- Two of these grip an M6 × 1 rod from opposite sides and carry a bone fixator strut's whole load, 355 N. They must also let go of the rod.
- Datum: the rod's axis.
- Each sits in a nut window 4 mm wide and 3.55 mm high, and slides radially. The two windows lie half a thread pitch apart in height.
- A sleeve around them has an 8.8 mm bore that holds them shut. A cone at 20° to the axis leads to a 10.5 mm bore where they are free. Sliding back, the cone must push them in.
- A leaf spring 1.4 mm wide lies along the rod under each one. Its crown is 3.75 mm from the axis when shut.
- One part must fit both windows, and fitting it upside down must do no harm.
- The rod turns in them under load, without oil.
- 4,800 a year.

The jaw is a slice of an M6 nut: 3.95 mm wide, 3.5 high and 8.75 across its outer curve, so it slides in the window and fits the sleeve's 8.8 mm bore.

On its centre line a thread crest lies exactly at mid-height. Turned upside down it still meshes, and with windows half a pitch apart one part serves both sides.

A 1.5 mm groove for the leaf runs up the inner face to 3.75 mm from the axis. It leaves 0.6 mm of metal behind it and two threaded lands of 1.2 mm. Over about three turns in each of two jaws, 355 N presses on the thread at roughly 45 MPa.

Bevels on the outer edges, 0.25 mm deep and 0.55 mm high, let the sleeve's cone ride up and shut the jaw. Dry turning under load calls for 420 stainless at 48 HRC with a nickel-PTFE film. It is turned and tapped on bar, milled to width on a threaded stud, and ground after hardening.

The model, in CadQuery:

```python
"""Jaw. A segment of an M6 nut, grooved for its spring. On its centre line a crest lies at mid-height, so it meshes either way up."""

import cadquery as cq

ROD_M = 6
WINDOW_W = 4
WINDOW_H = 3.55
JAW_D, JAW_PLAY, JAW_BEVEL, JAW_BEVEL_H = 8.75, 0.05, 0.25, 0.55
LEAF_T = 0.15
LEAF_RISE = 0.1
KEYWAY_W = 1.5
KEYWAY_X = 3.5
JAW_GROOVE_X = KEYWAY_X + LEAF_RISE + LEAF_T


def half_section(*points):
    """A lathe section through (radius, z) points."""
    return cq.Workplane("XZ").polyline(points).close()


r, half = JAW_D / 2, (WINDOW_H - JAW_PLAY) / 2
section = half_section((ROD_M / 2, -half), (r - JAW_BEVEL, -half), (r, JAW_BEVEL_H - half), (r, half - JAW_BEVEL_H), (r - JAW_BEVEL, half), (ROD_M / 2, half))
jaw = (
    section.revolve(360, (0, 0, 0), (0, 1, 0))
    .intersect(cq.Workplane("XY").box(JAW_D, WINDOW_W - JAW_PLAY, JAW_D, centered=(False, True, True)))
    .cut(cq.Workplane("XY").box(2 * JAW_GROOVE_X, KEYWAY_W, JAW_D))
)

result = jaw
```
